- Drives a walking robot's thigh from the knee motor, whose shaft the thigh plate doesn't reach.
- Datum: motor face z = 0 on the shaft's axis; x runs toward the thigh.
- Shaft: 20-tooth spline, 6 mm over tips and 5.4 mm at roots, top at z = 3.2, M3 thread in its end for a button-head screw 6 mm long, index dot beside it toward x; collar 10.4 mm across, 0.5 mm high.
- Thigh plate: 1.2 mm sheet on the plane z = 6, starting at x = 11. Holes of 2.4 mm at x = 15 and 23, y = ±4. A 2.1 mm slot along x, open at x = 11 and closed by a round end at x = 26. The plate slides on lengthwise, and four 2 x 6 mm tapping screws hold it.
- The shin's side plates, with their screw heads, stand up to 1.7 mm off the motor's face, at its tail. The knee's travel of 130° keeps the arm at least 115° from the tail.
- Torque: 0.46 N m steady, 1.37 N m blocked.
- 2,000 a year; dry rooms.

The drive has to start at a fine spline and end 15 to 23 mm away on a sheet plate. One PA6-GF30 moulding does both: a hub with the teeth, and an arm 18 mm wide and 41 mm long overall.

The arm's underside is 2 mm off the motor's face, higher than the shin's plates and screw heads; only the 10 mm hub and the tips of the plate's screws go lower. The tips come out 0.8 mm below the arm, at z = 1.2. That is lower than the shin's screw heads, but the arm never swings over those. The top lies at z = 6, where the plate sits.

Four screws clamp the plate, but a key carries the torque: 2 mm wide, 1.1 mm high, from x = 12 to 26. It fits the slot with 0.05 mm a side, and its end is the stop when the thigh slides on. Blocked, each half of its 12 mm straight flank takes 1370 / 6 = 228 N on 6.6 mm², or 35 MPa.

Underneath, pockets leave 1.8 mm under the face, with 1.2 mm ribs that tie hub, bosses and rim. A dot at the far end shows the direction for assembly.

The part in CadQuery (millimetres):

```python
"""Knee drive arm. Origin on the shaft's axis in the servo's middle, 15 mm below the motor's face."""

import math
import cadquery as cq

DRAFT = 1
PILOT_FILLED = 1.7  # in glass-filled resin
BOSS = 4.4
FACE = 15
COLLAR_H = 0.5
SPLINE_D, SPLINE_ROOT, SPLINE_TEETH, SPLINE_TOP = 6, 5.4, 20, 18.2
YOKE = 21  # servo's middle to the inside of the yoke, which here is the thigh plate
HORN_D, HORN_LOW, HORN_WALL, HUB_D = 18, 17, 1.8, 10
HORN_SEAT = 19.3
KNEE_ARM = 23
KNEE_HOLES = [(x, y) for x in (15, KNEE_ARM) for y in (-4, 4)]
KNEE_KEY = (12, 26)  # ends of the key that centres, clocks and drives a yoke
KEY_W = 2
KEY_H = 1.1


def level(z):
    return cq.Workplane("XY", origin=(0, 0, z))


def spline(play=0):
    radii = [(SPLINE_ROOT if k % 2 else SPLINE_D) / 2 + play for k in range(2 * SPLINE_TEETH)]
    return [(r * math.cos(k * math.pi / SPLINE_TEETH), r * math.sin(k * math.pi / SPLINE_TEETH)) for k, r in enumerate(radii)]


low = FACE + COLLAR_H + 0.2
pocket_d = HORN_D - 2.8
pocket_h = YOKE - HORN_LOW - HORN_WALL
rib_x = KNEE_HOLES[0][0]

horn = (
    level(HORN_LOW)
    .center(KNEE_ARM / 2, 0)
    .slot2D(KNEE_ARM + HORN_D, HORN_D)
    .extrude(YOKE - HORN_LOW, taper=DRAFT)
    .faces(">Z")
    .edges()
    .chamfer(0.4)  # leads the yoke on
)

# pockets, around the hub, the ribs and the screw bosses
pockets = (
    level(HORN_LOW)
    .center(KNEE_ARM / 2, 0)
    .slot2D(KNEE_ARM + pocket_d, pocket_d)
    .extrude(pocket_h)
    .cut(level(HORN_LOW).center(rib_x / 2, 0).rect(rib_x, 1.2).extrude(pocket_h))
    .cut(level(HORN_LOW).pushPoints([(x, 0) for x, _ in KNEE_HOLES[::2]]).rect(1.2, HORN_D).extrude(pocket_h))
    .cut(level(HORN_LOW).circle(HUB_D / 2 + 0.2).extrude(pocket_h))
    .cut(level(HORN_LOW).pushPoints(KNEE_HOLES).circle(BOSS / 2).extrude(pocket_h))
)

horn = (
    horn.cut(pockets)
    .union(level(low).circle(HUB_D / 2).extrude(HORN_LOW - low))
    .copyWorkplane(level(YOKE))
    .pushPoints(KNEE_HOLES)
    .hole(PILOT_FILLED)
)

key = level(YOKE).center(sum(KNEE_KEY) / 2, 0).slot2D(KNEE_KEY[1] - KNEE_KEY[0], KEY_W).extrude(KEY_H)

result = (
    horn.union(key)
    .cut(cq.Workplane("XY").polyline(spline(0.02)).close().extrude(SPLINE_TOP))
    .cut(cq.Workplane(obj=cq.Solid.makeCone(SPLINE_D / 2 + 0.3, SPLINE_D / 2 + 0.05, 0.3, cq.Vector(0, 0, low))))  # lead-in
    .copyWorkplane(level(YOKE + KEY_H))
    .pushPoints([(0, 0)])
    .cboreHole(3.2, 6.2, YOKE + KEY_H - HORN_SEAT)
    .copyWorkplane(level(YOKE))
    .pushPoints([(KNEE_ARM + HORN_D / 2 - 1.2, 0)])  # index dot, set in line with the spline's
    .hole(1, 0.4)
)
```
